Design the segment between knuckle and middle joint of a child's prosthetic finger, 17 mm high at the knuckle and 14 at the middle joint, 200 a year, worn against sweat. From the 3 mm knuckle pin, with angles from forward to up, the palm's fork is 6.8 mm wide, has a back-stop from 165 to 190° beyond 3.6 mm, and holds a 2 mm pin 4 mm out at 30°; 23 mm ahead a 2.5 mm pin carries the next segment's tongue, 7.2 mm wide, 5.5 mm in radius and notched for a back-stop on this segment, beyond 3.6 mm and from the tongue's shoulder, 1.2 mm behind the pin in the middle and 3 mm at the flanks, round to 138°, with a 1.5 mm pin beside it, 3.3 mm out at 30°. A 1.21 mm link runs from the 2 mm pin to 4 mm from the far joint at -60°, a 0.6 mm tendon with up to 107 N enters 6 mm below the knuckle and leaves 5.9 mm below the far joint and 2.2 mm off the middle plane, away from the thumb, a 2 mm rubber cord over the knuckle, 2.6 mm off to the same side, ends here, and both joints bend 90°.

Link, tendon and cord all cross one small body in narrow slits and channels, which a cutter couldn't reach. I print it in PA12 powder, then ream the joint bores and drill the small pin holes.

The near end is a tongue 6.4 mm wide and 8 mm in radius, bored 3.1 mm. A notch in it meets the back-stop, and a 2.5 mm curved slot lets the fork's link pin pass through the bend. The link has a 1.6 mm slit in the middle plane, so its pins are loaded evenly.

At full bend the tendon turns about 123°, which would saw into nylon. I give it a pocket for a 4.6 mm roller on a pressed 2 mm pin. The pin then carries 2 × 107 × sin 61.5° = 188 N, half of it on the shorter seat, 1.6 × 2 mm: 29 MPa against PA12's 48.

The far fork is 7.6 mm wide with 3.7 mm cheeks and blind pin seats, each with a 1 mm hole for a punch. The cord's knot sits in a 4 mm well behind that fork.

CAD program (build123d, mm):

```python
"""Finger first segment."""

from collections import namedtuple
from math import cos, degrees, radians, sin, tan
from build123d import *

def frame(x, y, z, yaw=0, pitch=0, roll=0):
    """A place whose X axis is turned toward +Y by yaw and downward by pitch, and which is then rolled about it."""
    return Pos(x, y, z) * Rot(0, 0, yaw) * Rot(0, pitch, 0) * Rot(roll, 0, 0)


GAP = 0.4  # between printed faces that move
FIT = 0.2  # between printed faces that are pushed together
LEDGE, DEEP_LIP, STOP_HUB, HUB_GAP = (165, 190), (90, 138), 3.3, 0.3
Joint = namedtuple("Joint", "r w tongue wide pin travel stop anchor crank")
Anchor, Crank = namedtuple("Anchor", "r pin"), namedtuple("Crank", "r angle pin")
Digit = namedtuple("Digit", "root lengths joints bend")
FULL_JOINTS = (Joint(8.5, 8.2, 8, 6.4, (3, 12), 90, LEDGE, Anchor(4, (2, 12)), None),
               Joint(7, 7.5, 5.5, 7.2, (2.5, 13), 90, DEEP_LIP, Anchor(3.3, (1.5, 12)), Crank(4, -60, (2, 7))),
               Joint(5.8, 6.5, 4.3, 6.4, (2, 10), 75, None, None, Crank(4, -50, (1.5, 6))))
SMALL_JOINTS = (Joint(7.8, 7.5, 7.3, 6.4, (3, 12), 90, LEDGE, Anchor(3.7, (2, 11)), None),
                Joint(6.4, 6.8, 4.9, 7.2, (2.5, 12), 90, DEEP_LIP, Anchor(3.3, (1.5, 10)), Crank(3.7, -63, (2, 7))),
                Joint(5.4, 6, 3.9, 6.4, (2, 10), 79, None, None, Crank(3.7, -60, (1.5, 6))))
THUMB_JOINTS = (Joint(9, 9.6, 8.2, 6.4, (3, 16), 83, LEDGE, Anchor(4.3, (2, 12)), None),
                Joint(8, 8.8, 6.5, 8.2, (2.5, 13), 90, DEEP_LIP, None, Crank(4, -55, (2, 8))))
THUMB_OPEN = 18  # the thumb opens so far behind the line of its root
DIGITS = {
    "Index": Digit(frame(235, 19, -10, -8, 24, 0), (23, 22, 17), FULL_JOINTS, 0),
    "Middle": Digit(frame(235, -1, -10, -11, 24, 4), (25, 23, 17), FULL_JOINTS, 0),
    "Ring": Digit(frame(229, -20, -14, -14, 26, 9), (23, 22, 17), FULL_JOINTS, 51),
    "Little": Digit(frame(218, -36, -20, -17, 28, 14), (19, 17, 16), SMALL_JOINTS, 59),
    "Thumb": Digit(frame(198, 30.5, -28, 6, 58, -114) * Rot(0, -THUMB_OPEN, 0), (25, 23), THUMB_JOINTS, 24),
}
FINGERS = ("Index", "Middle", "Ring", "Little")
FULLNESS = 2.2  # of a finger's section; 2 is an ellipse
LEAD_IN = 0.4  # on a tongue's flanks, which are its joint's thrust faces
SHOULDER, VEE = 3, 1.8  # behind the pin the fork's lip meets the tongue's shoulder, in a seam that points toward the fingertip
CROWN = 0.3  # a cheek's radius falls by this share toward the side
FACET_LOW, FACET_LEAN = 0.4, 35  # the facets on the palm's side of each joint begin at this share of its half thickness
CREASE_D, CREASE_DEEP = 1, 0.3  # the skin's folds over the joints, and the cuticles
PIN_PLAY, PIN_SKIN, PUNCH_D = 0.1, 1.2, 1  # a joint pin's play in the tongue; the skin over its far end, and the hole for a punch there
LINK_RIM = 0.9
LINK_SLIT, LINK_ROOM, ANCHOR_AT = 1.6, LINK_RIM + 0.3, 30  # the links lie in the digit's middle plane, so that their pins bear evenly
TENDON_D = 0.6
CHANNEL_D = 1.6
ROLLER_D = 4.6
ROLLER_W = 2
ROLLER_R = 2.25
ROLLER_PIN = (2, 6)
ROLLER_BACK, ROLLER_SUNK = 1.6, 3  # from the corner of a square round the knuckle
QUADRANT, QUADRANT_Y, QUADRANT_W, TENDON_PIN = 0.8, -2.2, 1.2, (1.5, 10)  # the tendon's groove in the second tongue, at this share of its half thickness
ELASTIC_Y = -2.6
ELASTIC_D, ELASTIC_TAUT, KNOT_D = 2, 1.6, 4  # the return cord, slack and fitted, and room for its knots
THUMB_PIT, THUMB_PIT_D = (19, 105), 2.6  # the hole over the knot of the thumb's return cord: x, and angle from Y toward Z


def polar(r, angle):
    return r * cos(radians(angle)), r * sin(radians(angle))


def brick(xs, ys, zs):
    (x0, x1), (y0, y1), (z0, z1) = sorted(xs), sorted(ys), sorted(zs)
    return Solid.make_box(x1 - x0, y1 - y0, z1 - z0, Plane((x0, y0, z0)))


def rod(start, end, d):
    start, end = Vector(start), Vector(end)
    return Solid.make_cylinder(d / 2, (end - start).length, Plane(start, z_dir=end - start))


def drilled(start, end, d):
    """A blind hole with its 118 degree point."""
    point = Solid.make_cone(d / 2, 0, 0.3 * d, Plane(Vector(end), z_dir=Vector(end) - Vector(start)))
    return rod(start, end, d) + point


def duct(path, d):
    return Solid.sweep(Face(Wire.make_circle(d / 2, Plane(path @ 0, z_dir=path % 0))), Wire(path.edges()))


def oval(angle, fullness):
    u, v = polar(1, angle)
    return polar((abs(u) ** fullness + abs(v) ** fullness) ** (-1 / fullness), angle)


def section(points):
    """A closed, smooth outline through a ring of points, as two splines that meet tangentially."""
    cut = len(points) // 4
    first, second = (points[1] - points[-1]) / 2, (points[cut + 1] - points[cut - 1]) / 2
    runs = ((points[:cut + 1], [first * 0.98, second * 0.98]), (points[cut:] + points[:1], [second, first]))
    return Wire([Edge.make_spline(run, ways, parameters=list(range(len(run))), scale=False) for run, ways in runs])


def lofted(rings, count):
    """A smooth solid through rings of points. It is lofted through evenly spaced sections that never overshoot the rings."""
    steps = [sum((q - p).length for p, q in zip(a, b)) / len(a) for a, b in zip(rings, rings[1:])]
    rates = [[(q - p) / h for p, q in zip(a, b)] for a, b, h in zip(rings, rings[1:], steps)]
    mean = lambda p, q: Vector(*(2 * a * b / (a + b) if a * b > 0 else 0 for a, b in zip(p, q)))
    slopes = [rates[0], *([mean(p, q) for p, q in zip(a, b)] for a, b in zip(rates, rates[1:])), rates[-1]]
    sections = []
    for i in range(count):
        s, k = i * sum(steps) / (count - 1), 0
        while k < len(steps) - 1 and s > steps[k]:
            s, k = s - steps[k], k + 1
        t, h = s / steps[k], steps[k]
        points = [a * ((1 + 2 * t) * (1 - t) ** 2) + p * (t * (1 - t) ** 2 * h) + b * (t * t * (3 - 2 * t)) + q * (t * t * (t - 1) * h)
                  for a, b, p, q in zip(rings[k], rings[k + 1], slopes[k], slopes[k + 1])]
        sections.append(section(points))
    return Solid.make_loft(sections)


def digit_point(row, angle, grow=0):
    """On the skin of a row of x, half width, z below and z above."""
    (x, w, z0, z1), (u, v) = row, oval(angle, FULLNESS)
    return Vector(x, (w + grow) * u, (z0 + z1) / 2 + ((z1 - z0) / 2 + grow) * v)


def digit_body(rows, count=9, grow=0):
    return lofted([[digit_point(row, 180 - 22.5 * k, grow) for k in range(16)] for row in rows], count)


def on_skin(body, start, heading):
    """Where a line from inside a sculpted body meets its skin."""
    return max((point for point, _ in body.find_intersection_points(Axis(start, heading))), key=lambda point: point.dot(Vector(heading)))


def crease(body, x, bow):
    """A fold across a digit's back. Its ends sweep forward by bow, and run out of the skin."""
    points = []
    for share in (-1, -0.67, -0.33, 0, 0.33, 0.67, 1):
        out = Vector(0, *polar(1, 90 + 70 * share))
        points.append(on_skin(body, (x + bow * share ** 2, 0, 0), out) + out * (CREASE_D / 2 - CREASE_DEEP * (1 - 1.5 * share ** 4)))
    return duct(Edge.make_spline(points), CREASE_D)


def crowned(joint, outline):
    """A body across the joint whose side outline follows the cheeks' radius, which falls toward both sides."""
    radius = lambda share: joint.r * (1 - CROWN * share ** 2) + 0.2
    return Solid.make_loft([Plane.XZ.offset(share * joint.w) * outline(radius(share)) for share in (-1.25, 0, 1.25)])


def arc_outline(r, start, end, corners):
    """An arc about the pin from one angle to another, closed through the corners."""
    arc = [polar(r, angle) for angle in (start, (start + end) / 2, end)]
    path = [arc[2], *corners, arc[0]]
    return Wire([Edge.make_three_point_arc(*arc), *(Edge.make_line(a, b) for a, b in zip(path, path[1:]))])


def across(outline, width, y=0):
    return Solid.extrude(Plane.XZ.offset(width / 2 - y) * Face(outline), (0, width, 0))


def beyond_cheeks(joint, lean=20):
    """All that lies in front of a fork's two rounded cheeks."""
    far, back = 3 * joint.r, -joint.r - 2 * GAP

    def outline(r):
        x, z = polar(r, lean - 90)
        return arc_outline(r, 60, lean - 90, [(back, z + (back - x) * tan(radians(lean))), (back, -far), (2 * far, -far), (2 * far, far), (r / 2, far)])
    return crowned(joint, outline)


def fork_back(joint):
    return -joint.r - 1.5 * GAP


def before_seam(joint):
    """All that lies above the pin and in front of the seam between lip and shoulder."""
    half = (joint.wide + GAP) / 2
    plan = [(-SHOULDER, -half), (VEE - SHOULDER, 0), (-SHOULDER, half), (1, half), (1, -half)]
    return Solid.extrude(Face(Wire.make_polygon(plan)), (0, 0, 3 * joint.r))


def seam_line(joint):
    """A strip along that seam; the shoulder's edge is let down under it."""
    half = (joint.wide + GAP) / 2
    return brick((-SHOULDER - 1, 0), (-half, half), (1, 2 * joint.r)) - Pos(GAP, 0, 0) * before_seam(joint)


def stop_wedge(joint, gap=0, sweep=0):
    """A fork's back-stop. Swept through the joint's travel, it is the notch in the tongue."""
    start, end = joint.stop[0], joint.stop[1] + sweep
    return across(arc_outline(STOP_HUB + gap, start, end, [polar(2 * joint.r, angle) for angle in (end, (start + end) / 2, start)]), 2 * joint.w)


def fork_slot(joint, reach=2):
    """Room for the tongue under the fork's lip, and for the next segment when it is bent."""
    r, far, back = joint.tongue + GAP, reach * joint.r, fork_back(joint)
    room = across(arc_outline(r, 90, 170, [(back, -joint.r / 8), (back, -far), (far, -far), (far, far), (0, far)]), joint.wide + GAP)
    return (room - stop_wedge(joint, HUB_GAP) if joint.stop else room) + before_seam(joint)


def beside_tongue(joint):
    """Room for the two cheeks through the whole travel, and the facets below them."""
    far, end, low = 3 * joint.r, joint.travel - 86, FACET_LOW * joint.r

    def outline(r):
        x, z = polar(r + GAP, end)
        knee = x + (low + z) * tan(radians(end))
        return arc_outline(r + GAP, 59, end, [(knee, -low), (knee + (far - low) * tan(radians(FACET_LEAN)), -far), (-far, -far), (-far, far), (polar(r + GAP, 59)[0], far)])
    return (crowned(joint, outline) - brick((-2 * far, far), (-joint.wide / 2, joint.wide / 2), (-2 * far, 2 * far))).solids()


def behind_tongue(joint):
    """All that lies behind the round tongue, whose edges are chamfered, and behind its shoulder. Where a ledge is the stop, the shoulder stays clear of the lip."""
    far, half = 2 * joint.r, joint.wide / 2 + 0.05

    def outline(r):
        x, z = polar(r, 245)
        return arc_outline(r, 90, 245, [(far, z - (far - x) * tan(radians(25))), (-far, -far), (-far, far), (0, far)])
    steps = ((-half, LEAD_IN), (LEAD_IN - half, 0), (half - LEAD_IN, 0), (half, LEAD_IN))
    behind = Solid.make_loft([Plane.XZ.offset(y) * outline(joint.tongue - less) for y, less in steps], ruled=True)
    return behind - Pos(GAP if joint.stop == LEDGE else 0, 0, 0) * before_seam(joint)


Pin = namedtuple("Pin", "x z d length seat half")


def joint_pin(joint, x=0):
    return Pin(x, 0, *joint.pin, min(joint.pin[1] / 2, joint.w - PIN_SKIN), joint.w)


def anchor_pin(joint, x=0):
    """It spans a fork, through a curved slot in the tongue, and holds the near end of a link."""
    (dx, z), (d, length) = polar(joint.anchor.r, ANCHOR_AT), joint.anchor.pin
    return Pin(x + dx, z, d, length, min(length / 2, joint.w - 1.5 * PIN_SKIN), joint.w)


def crank_pin(joint):
    """The fork's cheeks shut it in."""
    r, angle, (d, length) = joint.crank
    return Pin(*polar(r, angle), d, length, length / 2, joint.wide / 2)


def roller_pin(joint):
    """It is pressed flush with the tongue, which keeps its knurl out of the roller's pocket."""
    d, length = ROLLER_PIN
    return Pin(joint.r - ROLLER_BACK, ROLLER_SUNK - joint.r, d, length, length - joint.wide / 2, joint.wide / 2)


def tendon_pin(joint):
    """It is pressed last, through the tendon's spliced eye. It is clear of the cheeks, so that a punch frees the tendon."""
    return Pin(*polar(joint.r + 1.6, 18), *TENDON_PIN, 4.6, joint.w)


def pin_holes(pin):
    """A blind seat, with a small hole through which the pin can be punched out."""
    return [drilled((pin.x, -pin.half - 1, pin.z), (pin.x, pin.seat, pin.z), pin.d), rod((pin.x, pin.seat, pin.z), (pin.x, pin.half + 1, pin.z), PUNCH_D)]


def link_slit(near, far, length):
    """The way of a link through its segment."""
    half = anchor_pin(near).d / 2
    return across(arc_outline(near.anchor.r + half + LINK_ROOM, 52, 152, [(0, 0), (length, -far.crank.r - half - LINK_RIM), (length, 0)]), LINK_SLIT)


def anchor_slot(joint):
    """The middle line of the anchor pin's slot. Its end meets the pin as the back-stop closes, and takes a share; under a deep lip it runs out into the notch."""
    start, end = ANCHOR_AT + degrees(FIT / joint.anchor.r), DEEP_LIP[1] if joint.stop == DEEP_LIP else ANCHOR_AT + joint.travel
    return Edge.make_three_point_arc(*(polar(joint.anchor.r, angle) for angle in (start, (start + end) / 2, end)))


def crank_slit(joint):
    """Room for the far end of a link as it swings about its crank pin."""
    far, (x, z, d) = 2 * joint.r, crank_pin(joint)[:3]
    room = d / 2 + LINK_ROOM
    return Pos(x, 0, z) * across(arc_outline(room, 0, 70, [(-x, 0.5 - z), (-far - x, 0.6 * far - z), (-far - x, -far), (room, -far)]), LINK_SLIT)


def quadrant_r(joint):
    """To the middle of the tendon, which passes outside the crank pin's seat."""
    return max(QUADRANT * joint.r, joint.crank.r + crank_pin(joint).d / 2 + LINK_RIM)


def tendon_way(near, far, length):
    """Through a first segment, from over its roller to under the next joint's quadrant."""
    roller = roller_pin(near)
    return Vector(roller.x, 0, roller.z + ROLLER_R), Vector(length, QUADRANT_Y, -quadrant_r(far))


def quadrant_slit(joint):
    """The groove in which a tendon runs round the second tongue and up to its pin."""
    r, far, (x, z) = quadrant_r(joint), 2 * joint.r, tendon_pin(joint)[:2]
    corners = [(x - 1.6, z + 0.4), (x - 0.8, z + 1.6), (x + 0.8, z + 1.6), (x + 1.6, z + 0.4), (r + 1.5, -far), (-r, -far)]
    return across(arc_outline(r - TENDON_D / 2, 225, 345, corners), QUADRANT_W, QUADRANT_Y)


def elastic_crest(joint):
    """The mouth of the return cord's channel in a first segment."""
    return Vector(joint.anchor.r, ELASTIC_Y, joint.anchor.r + ELASTIC_D / 2)


def elastic_groove(joint):
    """In the first tongue's flank; the fork's cheek shuts it."""
    r, far, (x, _, z) = joint.anchor.r + anchor_pin(joint).d / 2, 2 * joint.r, elastic_crest(joint)
    top = r + ELASTIC_TAUT + FIT
    return across(arc_outline(r, 45, 175, [(-far, 0), (FIT - SHOULDER, far), (FIT - SHOULDER, top), (1, top), (x, z + ELASTIC_D / 2)]), ELASTIC_D, ELASTIC_Y)


def elastic_end(far, length):
    """The return cord's outer knot, in a well behind the first segment's fork."""
    return Vector(length + fork_back(far) - 2.5, ELASTIC_Y, 1.5)


def segment_pins(name, k):
    """The pins that are pressed into a digit's segment, by their job. Segment -1 is its knuckle block, or the thumb's root."""
    digit, pins = DIGITS[name], {}
    if k >= 0:
        pins = {"crank": crank_pin(digit.joints[k])} if k else {"roller": roller_pin(digit.joints[k])}
    if k == 1:
        pins["tendon"] = tendon_pin(digit.joints[k])
    for fork in digit.joints[k + 1:k + 2]:
        x = digit.lengths[k] if k >= 0 else 0
        pins["joint"] = joint_pin(fork, x)
        if fork.anchor:
            pins["anchor"] = anchor_pin(fork, x)
    return pins


def tongued(name, k, body, creases):
    """What every segment has: creases, a tongue, the ends of link and tendon that reach it, and its pins' holes."""
    joint = DIGITS[name].joints[k]
    with BuildPart(mode=Mode.PRIVATE) as part:
        add(body)
        add([crease(body, x, bow) for x, bow in creases], mode=Mode.SUBTRACT)
        add(behind_tongue(joint), mode=Mode.SUBTRACT)
        add(beside_tongue(joint), mode=Mode.SUBTRACT)
        if joint.stop != LEDGE:
            add(seam_line(joint) - Pos(0, 0, -CREASE_DEEP) * body, mode=Mode.SUBTRACT)
        if joint.stop:
            add(stop_wedge(joint, sweep=joint.travel + 4) - Pos(0, 0, STOP_HUB - 1) * before_seam(joint), mode=Mode.SUBTRACT)
        with Locations(Plane.XZ):
            Hole((joint.pin[0] + PIN_PLAY) / 2)
        if k:
            add(crank_slit(joint), mode=Mode.SUBTRACT)
        if k == 1:
            add(quadrant_slit(joint), mode=Mode.SUBTRACT)
        for job, pin in segment_pins(name, k).items():
            for hole in [rod((pin.x, -pin.half - FIT, pin.z), (pin.x, pin.half + FIT, pin.z), pin.d)] if job in ("crank", "roller") else pin_holes(pin):
                add(hole, mode=Mode.SUBTRACT)
    return part.part


def segment(name, k, creases, hump=0):
    """A finger segment with a tongue at its near joint and a fork at its far one."""
    (near, far), length = DIGITS[name].joints[k:k + 2], DIGITS[name].lengths[k]
    r, w = (near.r + far.r) / 2 - 0.15, (near.w + far.w) / 2 - 0.25
    rows = [(-near.r - 1, near.w + 0.2, -near.r - 0.3, near.r + 0.3 + 4 * hump), (0, near.w, -near.r, near.r + hump), (length / 2, w, -r, r),
            (length, far.w, -far.r, far.r), (length + far.r + 1, far.w - 0.5, 0.5 - far.r, far.r - 0.6)]
    blank = tongued(name, k, digit_body(rows), creases)
    with BuildPart(mode=Mode.PRIVATE) as part:
        add(blank)
        with Locations((length, 0, 0)):
            add(fork_slot(far), mode=Mode.SUBTRACT)
            add(beyond_cheeks(far), mode=Mode.SUBTRACT)
        # the link's slit, and the curved slot for its anchor pin
        add(link_slit(near, far, length), mode=Mode.SUBTRACT)
        with BuildSketch(Plane.XZ):
            SlotArc(anchor_slot(near), anchor_pin(near).d + 0.5)
        extrude(amount=near.wide / 2 + FIT, both=True, mode=Mode.SUBTRACT)
    return part.part


name = "Index"

(near, far), length = DIGITS[name].joints[:2], DIGITS[name].lengths[0]
blank = segment(name, 0, [(length - 7.5, 2.5), (length - 5, 1.5)] if name in FINGERS else [(length - 10, 2)], hump=0.4)
(over, quadrant), roller, crest, knot = tendon_way(near, far, length), roller_pin(near), elastic_crest(near), elastic_end(far, length)
well = Vector(knot.X, -LINK_SLIT - KNOT_D / 2, knot.Z)
with BuildPart() as part:
    add(blank)
    # the roller's pocket, the tendon's slit over it, and its channel, whose walls it doesn't touch
    with BuildSketch(Plane.XZ):
        SlotCenterPoint((roller.x, -near.r), (roller.x, roller.z), ROLLER_D + 0.6)
    extrude(amount=ROLLER_W / 2 + FIT, both=True, mode=Mode.SUBTRACT)
    with BuildSketch(Plane.XZ):
        Polygon((0, -2 * near.r), (over.X + 2, -2 * near.r), (over.X + 2, over.Z - GAP), (length, quadrant.Z), (length, 0), (over.X - 3, 0),
                (over.X - 3, over.Z + FIT), (0, -STOP_HUB - FIT / 2), align=None)
    extrude(amount=LINK_SLIT / 2, both=True, mode=Mode.SUBTRACT)
    add(rod(over + (1, 0, 0), quadrant - (0, 0, 0.2), CHANNEL_D + GAP), mode=Mode.SUBTRACT)
    # the return cord's groove, channel and well
    add(elastic_groove(near), mode=Mode.SUBTRACT)
    add(rod(crest + (crest - knot).normalized(), knot + (1, 0, 0), ELASTIC_D + FIT), mode=Mode.SUBTRACT)
    add(rod(well, well + (6, 0, 0), KNOT_D), mode=Mode.SUBTRACT)
    if name == "Thumb":
        x, angle = THUMB_PIT
        add(rod((x, knot.Y, knot.Z), (x, *polar(near.w + 1, angle)), THUMB_PIT_D), mode=Mode.SUBTRACT)

result = part.part
```
